We need the shaft of a drone's outrunner motor, 1200 a year. Heights count up from the underside of the lower bearing.

Two 6003 bearings (17 mm bore) sit at 0 to 10 and 22 to 32, with a loose spacer between their inner rings. A second spacer fills 32 to 39. The rotor bell's boss, bored 16.95 mm for a press fit, lies from 39 to 46. The propeller hub rests on that boss, is screwed to it, and has a 24.05 mm bore to be centred by.

From below, a cap 4.5 mm thick must clamp the whole stack of inner rings, spacers and boss. Its countersunk screw is M6 × 16.

The propeller lifts with up to 390 N. Its torque goes from bell to hub and not through the shaft. Spray and ash reach the motor.

Lift pulls the bell upward, so the shaft needs a shoulder above it. A head 24 mm across and 3 mm high stands on the boss and takes that pull. The same head centres the propeller hub, so no separate dowel is needed.

Below the head the shaft is a plain 17 mm from end to end, for bearings and bell alike. It stops 0.8 mm above the lower bearing's underside. The cap therefore meets the inner ring before the shaft, and the screw clamps the stack rather than the shaft's end.

The screw reaches 10.7 mm into the shaft. The M6 thread is 15 mm deep, so it can't bottom.

I use stainless 303, which resists the spray and cuts cleanly. Diameter and thread are turned in one chucking so that they run true; the piece is then parted off and its head faced.

The model, in CadQuery:

```python
"""Motor shaft, upright along Z. The underside of the lower bearing, from which the brief counts, lies at Z = 44."""

import cadquery as cq

BELL_BOSS = 90
SHAFT_D = 17
SHAFT_HEAD = (24, 3)
BEARING_Z = (44, 66)
SHAFT_END = BEARING_Z[0] + 0.8
SHAFT_TAP = 15
SHAFT_OUTSIDE = [
    (SHAFT_D / 2 - 0.5, SHAFT_END),
    (SHAFT_D / 2, SHAFT_END + 0.5),
    (SHAFT_D / 2, BELL_BOSS),
    (SHAFT_HEAD[0] / 2, BELL_BOSS),
    (SHAFT_HEAD[0] / 2, BELL_BOSS + SHAFT_HEAD[1]),
]
profile = [
    (0, SHAFT_END + SHAFT_TAP),
    (3, SHAFT_END + SHAFT_TAP),
    (3, SHAFT_END),
    *SHAFT_OUTSIDE,
    (0, BELL_BOSS + SHAFT_HEAD[1]),
]

result = cq.Workplane("XZ").polyline(profile).close().revolve(360, (0, 0, 0), (0, 1, 0))
```
